- Slides a measuring head along a beam of two horizontal 16 mm rods, one 75 above the other.
- Datum: midway between the rods.
- Bought slit liners run on the rods: 18 outside, 25 long, with a 19 mm snap bead, 2.8 wide, at mid-length.
- A toothed belt, T5 x 16, passes on both sides, inner faces 15.5 ahead and behind, teeth inward. The front run's two ends are fixed here, six teeth each, under a clamp block 60 wide with four M4 on 36 x 32. The rear run must pass freely.
- Head plates lie at ±75 in height, each with two M5, 25 to either side.
- The head's covers leave 150 along the beam.
- Two leads cross from front to rear, 67 up and 11 to the right.
- Head 2.2 kg; belt pull 34 N. No metal, since an antenna hangs below. 30 a year.

The belt pulls 16 mm in front of the rods, so the carriage must be long enough not to cock. At 140 its liners are centred 114 apart, and 34 x 16 / 114 gives only 5 N of side load at each end.

It is milled from acetal plate, 30 thick and 150 high, so the head's plates screw straight onto its edges. Both bores are reamed in one holding, which keeps them parallel. A groove in each seat takes the liner's bead, so nothing else holds it.

The front face lies exactly at the belt's inner face. Twelve grooves, 1.2 deep, take the teeth of both ends. The pull alone puts under 6 N on a tooth, but the belt's pretension adds to it: with 34 N of that too, the tight end holds up to 68 N, or 11 N a tooth. Over a tooth's root of 16 x 2.6 that is 0.3 N/mm2 in shear, which is little. Beside the clamp and all along the back, channels 20 wide and 3 deep let free teeth pass.

Two windows between the bores save weight. An 11 mm hole passes the leads.

The part in build123d (millimetres):

```python
"""Carriage."""

from build123d import *

UP = (0, 0, 1)
FRONT = (-1, 0, 0)
LEFT = (0, 1, 0)
SIDES = (1, -1)  # left, right
PITCH = {2.5: 0.45, 3: 0.5, 4: 0.7, 5: 0.8, 6: 1.0, 8: 1.0, 10: 1.5}  # by thread diameter; M8 is the fine thread
LEAD_IN = 0.5
BELT_PITCH = 5
PULLEY_D = 31
X_BELT_W = 16
BELT_R = PULLEY_D / 2
TOOTH_W, TOOTH_H, BELT_RELIEF = 2.6, 1.2, 3  # a groove for a T5 tooth, and the depth of a free way for the teeth
BUSH_D = 18
BUSH_L = 25
GROOVE_D = 19.2
GROOVE_W = 3
X_ROD_Z = 37.5
BOX_H = 190
BOX_PLATE = 20
BOX_IN = BOX_H / 2 - BOX_PLATE
CARRIAGE_L, CARRIAGE_T, CARRIAGE_SCREW_Y = 140, 30, 25
STRIKER_L = 60
STRIKER_SCREWS = (36, 32)
CABLE_AT = (-11, 67)
CABLE_HOLE = 11


def at(point, out=UP, along=None):
    """A place on a face whose outward normal is out."""
    return Plane(point, x_dir=along, z_dir=out).location


def block(x, y, z, mode=Mode.ADD):
    with Locations((sum(x) / 2, sum(y) / 2, sum(z) / 2)):
        Box(abs(x[1] - x[0]), abs(y[1] - y[0]), abs(z[1] - z[0]), mode=mode)


def window(x, y, r, mode=Mode.ADD):
    """A rounded rectangle between limits, in a sketch."""
    with Locations((sum(x) / 2, sum(y) / 2)):
        RectangleRounded(abs(x[1] - x[0]), abs(y[1] - y[0]), r, mode=mode)


def both(v):
    return -v, v


def square_of(a, b=None):
    return [(i * a / 2, j * (b or a) / 2) for i in SIDES for j in SIDES]


SUNK = (Align.CENTER, Align.CENTER, Align.MAX)


def drill(points, out, d, depth):
    with Locations(*[at(p, out) for p in points]):
        Cylinder(d / 2, depth, align=SUNK, mode=Mode.SUBTRACT)


def cone(points, out, d, top):
    with Locations(*[at(p, out) for p in points]):
        Cone(d / 2, top / 2, (top - d) / 2, align=SUNK, mode=Mode.SUBTRACT)


def seat(points, out, d, depth):
    """A reamed or bored hole with its lead-in."""
    drill(points, out, d, depth)
    cone(points, out, d, d + 2 * LEAD_IN)


def tap(points, out, d, depth):
    """A blind thread; its core hole runs three pitches further."""
    drill(points, out, d, depth)
    drill(points, out, round(d - PITCH[d], 2), depth + 3 * PITCH[d])


def bush_seat(points, out, depth):
    """A reamed bore with the groove for its bush's bead."""
    seat(points, out, BUSH_D, depth)
    drill([Vector(p) - Vector(out) * (LEAD_IN + (BUSH_L - GROOVE_W) / 2) for p in points], out, GROOVE_D, GROOVE_W)


def tooth_grooves(plane, length, belt):
    """Takes the teeth of a belt's two ends, which meet in the middle of a clamp of that length."""
    with BuildSketch(plane) as grooves, GridLocations(BELT_PITCH, 0, length // BELT_PITCH, 1):
        SlotOverall(belt + 3, TOOTH_W, rotation=90)
    extrude(grooves.sketch, amount=-TOOTH_H, mode=Mode.SUBTRACT)


front, rear, way = -BELT_R, CARRIAGE_T - BELT_R, both(X_BELT_W / 2 + 2)
with BuildPart() as carriage:
    with BuildSketch(Plane.YZ.offset(front)):
        Rectangle(CARRIAGE_L, 2 * BOX_IN)
        for s in SIDES:
            window((s * STRIKER_L / 2, s * (CARRIAGE_L / 2 - 10)), both(20), 8, Mode.SUBTRACT)
    extrude(amount=CARRIAGE_T)
    tooth_grooves(Plane((front, 0, 0), x_dir=LEFT, z_dir=FRONT), STRIKER_L, X_BELT_W)
    block((rear - BELT_RELIEF, rear), both(CARRIAGE_L), way, Mode.SUBTRACT)  # the teeth of the returning run pass here
    for s in SIDES:
        block((front, front + BELT_RELIEF), (s * STRIKER_L / 2, s * CARRIAGE_L), way, Mode.SUBTRACT)
    tap([(front, y, z) for y, z in square_of(*STRIKER_SCREWS)], FRONT, 4, 14)
    drill([(front, *CABLE_AT)], FRONT, CABLE_HOLE, CARRIAGE_T)
    for s in SIDES:
        bush_seat([(0, s * CARRIAGE_L / 2, t * X_ROD_Z) for t in SIDES], (0, s, 0), CARRIAGE_L)
        tap([(0, t * CARRIAGE_SCREW_Y, s * BOX_IN) for t in SIDES], (0, 0, s), 5, 17)

result = carriage.part
```
